This bar is what a drone's camera really hangs from. Four of them are screwed under the hub. Six silicone rings loop over each bar and carry the load below.

- Two M3 screws hold the bar, 51 mm apart.
- The rings have a 12 mm bore and a 3 mm cord. They sit in three pairs, at -9.5, 0 and 9.5 mm from the middle, and pull straight down.
- A second bar passes through the same rings underneath, with screw heads 1.65 mm high on top, and needs free upward travel of at least 3.5 mm.
- Steady load is 10 N a bar. A hard landing may bring 65 N.
- The bar is pushed endwise through the rings at assembly and must not cut them, then or in years of vibration.

Quantity: 1,600 a year.

Held only at its ends, the bar works as a small beam. With 65 N spread over the three pairs, the moment in the middle is about 620 N mm. A section of 7 x 2 mm gives 4.67 mm³, so the stress is 133 MPa, about half the yield of 6061-T6. Laminate of that size would have little in hand, so I choose aluminium.

The 7 mm width also sets how deep the bar sits in the rings: its edges meet the 12 mm bore 4.9 mm from the centre. With a second bar of the same section below, 5.7 mm stays free between them, and 4.1 mm over its screw heads.

The outline is a plain slot shape, laser-cut. Its round ends slip through the rings and leave 1.9 mm round each 3.2 mm screw hole. Laser edges would cut silicone, so the strip is tumbled before it is anodised.

CAD program (OpenSCAD, mm):

```openscad
// Isolator upper strip.

$fn = 96;

PLATE = 2;
M3_CLEAR = 3.2;
ISOLATOR_HOLES = [60, 111];
STRIP_WIDE = 7;
ISOLATOR_UPPER_PITCH = ISOLATOR_HOLES[1] - ISOLATOR_HOLES[0];

// Round holes for a plate's sketch.
module holes(points, diameter) {
    for (p = points)
        translate(p)
            circle(d = diameter);
}

pitch = ISOLATOR_UPPER_PITCH;

linear_extrude(height = PLATE)
    difference() {
        hull()
            for (x = [-pitch / 2, pitch / 2])
                translate([x, 0])
                    circle(d = STRIP_WIDE);
        holes([[-pitch / 2, 0], [pitch / 2, 0]], M3_CLEAR);
    }
```
